- Holds two small motors and one gear train of a toy car. A second piece of this part, turned half a turn about the fore-and-aft line, closes it at s 0.
- Datum: wheel axis at the car's mid-plane; s outward, y back, h up, in mm.
- Motors: ⌀12 with flats 10 apart in h, 15 long plus a rear boss ⌀4.6 × 1.3, at y −10.3. The one at h +5.6 faces outward, front at s 8.2, nose ⌀4 × 0.7, pinion ⌀4.6 from s 9.25, with 0.35 of float either way; the one at h −5.6 faces inward. Their leads need a way out.
- Wheel shaft: ⌀3, inner end s 5.6, pushed sideways with 25 N.
- Gear pins: ⌀1 × 8 at y −14.8 (from s 8.2) and y −7.6 (from s 8.8). Their gears start at s 9.4 and 11.2.
- Gear cover: seats at s 9.2, 1.7 screws at h ±9.3.
- Body posts: tops at h −1 (+1 when turned), (s 5, y −19.4) and (s 5, y 5.2), each with a 1.7 screw or peg.
- 400,000 a year.

One shape has to serve both sides, so whatever joins the halves must match itself when turned over. A long post at h −9.3 reaches across to the other half's floor, and a clear hole sits at h +9.3. The cover's screws then clamp covers and halves together.

The part is moulded in acetal, because it also forms the shaft's inner bearing: a 3.1 mm bore, 3.7 mm long, closed at its end. End play, the shaft's chamfer and the bore's flared mouth leave 3.0 mm of that to bear on, so at 25 N the pressure is 25 / (3 × 3.0) = 2.8 MPa.

The floor is 1 mm thick. Motor seats stand on its inner side, with a slot 2.6 mm wide for the leads; short bosses on the outer side carry the gears. The pins are pressed into holes 0.015 mm under size.

Two lugs, 2 mm thick, rest on the body's posts. Their 1.8 mm slots open toward the mid-plane, along the mould's draw, so they need no slide.

CAD program (FreeCAD, mm):

```python
"""Case half. The origin is the brief's datum; z is s, x is the brief's y, and y is h. Names with X give places along s, names with Y places along the brief's y."""

import math
import FreeCAD as App
import Part
from FreeCAD import Vector

WALL = 1.5
RIB = 1.0
DRAFT = 0.6  # degrees
SCREW_D = 1.7
PILOT_SHARE, PILOT_DEPTH = 0.8, 5.6  # the pilot's share of the screw's diameter, and its depth
SCREW_PLAY = 0.2
CLEAR_D = SCREW_D + SCREW_PLAY
POST_D = 3.5
SHAFT_D = 3
SHAFT_END_X = 5.6
MODULE = 0.4  # a pinion of module 0.3 leaves only a thin rim round its bore
STAGES = [(9, 27), (9, 27), (10, 28)]
PIN_D = 1
SECOND_PIN_X = 8.8
PIN_PRESS = 0.015
MOTOR_RISE = 5.6  # the left motor lies above the axle, the right one below
CENTRES = [MODULE * (pinion + wheel) / 2 for pinion, wheel in STAGES]
SECOND_Y = -CENTRES[2]
FIRST_Y = SECOND_Y - CENTRES[1]
MOTOR_Y = FIRST_Y + math.sqrt(CENTRES[0] ** 2 - MOTOR_RISE**2)
PINION_X0 = 9.25
ROTOR_FLOAT = 0.35
PINION_RECESS_D = 5.2
FIRST_X0 = 9.4
SECOND_X0 = 11.2
END_PLAY = 0.1
MOTOR_D = 12
MOTOR_FLATS = 10
MOTOR_NOSE_D = 4
FLOOR_X0, FLOOR_X1 = 8.2, 9.2
COVER_R = 7.4
EAR_RISE = 9.3
EAR_D = 4.8
BEARING_PLAY = 0.1
BEARING_D = 5.4
WIRE_SLOT = 2.6
LUG_X, LUG_YS, LUG_T, LUG_SLOT = 5, (-19.4, 5.2), 2, 1.8  # two forked lugs lie on the body's posts
LUG_ENDS = [(-21.1, -17.2), (2.2, 7.2)]
SLOPE = math.tan(math.radians(DRAFT))


def post(x, y, d, tip, root):
    """A round boss or core pin, d across at its tip, that grows toward its root by the draft."""
    height = abs(root - tip)
    return Part.makeCone(d / 2, d / 2 + height * SLOPE, height, Vector(x, y, tip), Vector(0, 0, root - tip))


def block(x0, x1, y0, y1, tip, root):
    """A rib, pad or pocket with these sizes at its tip, drafted toward its root."""
    grow = abs(root - tip) * SLOPE
    low, high = (0, grow) if tip < root else (grow, 0)
    # a wedge tapers along y, so it is drawn lying down and then stood up
    wedge = Part.makeWedge(
        x0 - low, min(tip, root), -y1 - low, -y1 - high, x0 - high,
        x1 + low, max(tip, root), -y0 + low, -y0 + high, x1 + high,
    )
    return wedge.rotated(Vector(0, 0, 0), Vector(1, 0, 0), 90)


def pilot(x, y, mouth, way, depth=PILOT_DEPTH):
    """The cored hole for a tapping screw, with its lead-in."""
    base, axis = Vector(x, y, mouth), Vector(0, 0, way)
    hole = Part.makeCone((PILOT_SHARE * SCREW_D + depth * SLOPE) / 2, (PILOT_SHARE * SCREW_D - depth * SLOPE) / 2, depth, base, axis)
    return hole.fuse(Part.makeCone(SCREW_D / 2, PILOT_SHARE * SCREW_D / 2, 0.3, base, axis))


def slot(a, b, width, through):
    """A round-ended bar with its end centres at a and b, extruded by the vector through."""
    along = (b - a).normalize() * (width / 2)
    side = through.cross(b - a).normalize() * (width / 2)
    edges = [
        Part.LineSegment(a - side, b - side),
        Part.Arc(b - side, b + along, b + side),
        Part.LineSegment(b + side, a + side),
        Part.Arc(a + side, a - along, a - side),
    ]
    return Part.Face(Part.Wire([e.toShape() for e in edges])).extrude(through)


def motor_body(x, y, grow, tip, root):
    """The motor's outline, larger by grow at z = root, that narrows toward z = tip."""
    grow -= abs(root - tip) * SLOPE
    flat = MOTOR_FLATS / 2 + grow
    return post(x, y, MOTOR_D + 2 * grow, tip, root).common(block(x - MOTOR_D, x + MOTOR_D, y - flat, y + flat, tip, root))


def make_case_half():
    """Two of these, one turned over, shut both motors in; each carries one gear train on its outside, and two lugs at the axle's height."""
    seats = [(MOTOR_Y, s * MOTOR_RISE) for s in (-1, 1)]
    lean = FLOOR_X0 * SLOPE
    floor = FLOOR_X1 - FLOOR_X0
    up = Vector(0, 0, floor)

    half = slot(Vector(FIRST_Y, 0, FLOOR_X0), Vector(0, 0, FLOOR_X0), 2 * COVER_R, up)
    plates = []
    grow = RIB + 2 * lean + 0.1
    for x, y in seats:
        disc = Part.makeCylinder(MOTOR_D / 2 + grow, floor, Vector(x, y, FLOOR_X0))
        flats = Part.makeBox(2 * MOTOR_D, MOTOR_FLATS + 2 * grow, floor, Vector(x - MOTOR_D, y - MOTOR_FLATS / 2 - grow, FLOOR_X0))
        plates.append(disc.common(flats))
    plates.append(slot(Vector(0, -EAR_RISE, FLOOR_X0), Vector(0, EAR_RISE, FLOOR_X0), EAR_D, up))
    plates.append(Part.makeBox(-MOTOR_Y, 2 * EAR_RISE + RIB, floor, Vector(MOTOR_Y, -EAR_RISE - RIB / 2, FLOOR_X0)))  # ties both ears to the motors' seats
    half = half.multiFuse(plates).removeSplitter()

    half = half.multiFuse([motor_body(x, y, RIB + 2 * lean, 0, FLOOR_X0) for x, y in seats]).removeSplitter()
    for x, y in seats:
        half = half.cut(motor_body(x, y, lean + 0.02, FLOOR_X0, 0))
    half = half.cut(block(MOTOR_Y - 4, MOTOR_Y + 4, -1, 1, FLOOR_X0, 0))
    half = half.cut(block(MOTOR_Y + 4.5, MOTOR_Y + 8, -MOTOR_RISE - WIRE_SLOT / 2, -MOTOR_RISE + WIRE_SLOT / 2, FLOOR_X0, 0))

    bosses = [
        post(0, -EAR_RISE, POST_D, -FLOOR_X0, FLOOR_X0),
        Part.makeCone(POST_D / 2, EAR_D / 2 - 0.1, WALL, Vector(0, -EAR_RISE, FLOOR_X0 - WALL)),  # the post's flared root
        post(0, 0, BEARING_D, SHAFT_END_X - END_PLAY - RIB, FLOOR_X0),
    ]
    for x0, x1 in LUG_ENDS:
        bosses.append(block(x0, x1, -LUG_T / 2, LUG_T / 2, LUG_X - 2.2, FLOOR_X0))
    half = half.multiFuse(bosses).removeSplitter()
    for x in LUG_YS:
        half = half.cut(slot(Vector(x, -LUG_T, LUG_X - 4), Vector(x, -LUG_T, LUG_X), LUG_SLOT, Vector(0, 2 * LUG_T, 0)))

    half = half.multiFuse([
        post(FIRST_Y, 0, 2.8, FIRST_X0 - END_PLAY, FLOOR_X1),
        post(SECOND_Y, 0, 2.7, SECOND_X0 - END_PLAY, FLOOR_X1),
    ]).removeSplitter()
    for x, z in [(FIRST_Y, FLOOR_X0), (SECOND_Y, SECOND_PIN_X)]:
        half = half.cut(Part.makeCylinder((PIN_D - PIN_PRESS) / 2, 4, Vector(x, 0, z)))

    bore_r = (SHAFT_D + BEARING_PLAY) / 2
    bore_end = SHAFT_END_X - END_PLAY
    half = half.cut(Part.makeCone(bore_r, bore_r + 0.04, FLOOR_X1 - 0.3 - bore_end, Vector(0, 0, bore_end)))
    half = half.cut(Part.makeCone(bore_r + 0.04, SHAFT_D / 2 + 0.35, 0.3, Vector(0, 0, FLOOR_X1 - 0.3)))
    half = half.cut(Part.makeCylinder(MOTOR_NOSE_D / 2 + 0.02, RIB, Vector(MOTOR_Y, MOTOR_RISE, FLOOR_X0)))
    half = half.cut(Part.makeCylinder(PINION_RECESS_D / 2, RIB, Vector(MOTOR_Y, MOTOR_RISE, PINION_X0 - ROTOR_FLOAT)))
    half = half.cut(Part.makeCylinder(CLEAR_D / 2, RIB, Vector(0, EAR_RISE, FLOOR_X0)))
    half = half.cut(pilot(0, -EAR_RISE, FLOOR_X1, -1))
    half = half.cut(pilot(0, -EAR_RISE, -FLOOR_X0, 1))
    return half.removeSplitter()


result = make_case_half()
Part.show(result)
```
